Up to 15 L/s of gas bursts from two oil wells on top of a vacuum pump's body, and this part must turn the spray down toward the sump before the gas reaches the mist collector. From the front end of the body's flat top, on the shaft's centre plane, the wells run 28 to 153 mm and 183 to 223 mm back and 12 to 58 mm out, and spill outward over an edge 7 mm below the top; M4 tapped holes lie 20 and 231 mm back, at 22 and 52 mm out. The body is 253 mm long and its side is 65 mm out, oil plugs reach 4 mm out, the case slides on lengthwise with its wall 77 mm out, and the collector hangs to 4 mm above the top from 236 mm back; 600 a year work in warm oil and water vapour.

A roof with one side turned down does this job, so it is a single laser-cut sheet with one bend. I use 1.5 mm stainless 304, because water vapour reaches it and it needs no paint that could flake into the oil.

The roof is 248 mm long and covers both wells. It starts 7 mm out, which gives it 5 mm of land inboard of the wells and keeps it 3 mm off the oil plugs. Its outer face is 72 mm out, 5 mm from the case wall, so the case can slide past.

The lip hangs 22 mm below the body's top, 15 mm below the spill edge. Most of the gas therefore has to turn down through the 5.5 mm gap beside the body before it can rise, and oil is thrown onto the lip. The lip also stiffens the 211 mm between the screws. Under the mist collector, 2.5 mm stays free.

The model, in CadQuery:

```python
"""Baffle."""

import cadquery as cq

CLEAR = {3: 3.4, 4: 4.5, 5: 5.5, 6: 6.6, 8: 9}
FRONT_T, STAGE1, PLATE_T, STAGE2 = 28, 125, 30, 40
STAGE1_X = -FRONT_T - STAGE1
MIDDLE_X = STAGE1_X - PLATE_T
STAGE2_X = MIDDLE_X - STAGE2
REAR_X = STAGE2_X - PLATE_T
BAFFLE_T, BAFFLE_R, BAFFLE_Y, BAFFLE_LIP, BAFFLE_X = 1.5, 2, (-72, -7), 22, (REAR_X + 2, -3)
BAFFLE_SCREWS_Y, BAFFLE_SCREW_Z = (-52, -22), 8
BAFFLE_SCREWS = [(x, y) for x in (STAGE2_X - BAFFLE_SCREW_Z, BAFFLE_SCREW_Z - FRONT_T) for y in BAFFLE_SCREWS_Y]


(y0, y1), t = BAFFLE_Y, BAFFLE_T
baffle = (
    cq.Workplane("YZ", origin=(BAFFLE_X[0], 0, 0))
    .moveTo(y1, 0)
    .lineTo(y1, t)
    .lineTo(y0 + t + BAFFLE_R, t)
    .tangentArcPoint((y0, -BAFFLE_R), relative=False)
    .lineTo(y0, -BAFFLE_LIP)
    .lineTo(y0 + t, -BAFFLE_LIP)
    .lineTo(y0 + t, -BAFFLE_R)
    .tangentArcPoint((y0 + t + BAFFLE_R, 0), relative=False)
    .close()
    .extrude(BAFFLE_X[1] - BAFFLE_X[0])
)
screw_holes = cq.Workplane("XY").pushPoints(BAFFLE_SCREWS).circle(CLEAR[4] / 2).extrude(t)

result = baffle.cut(screw_holes)
```
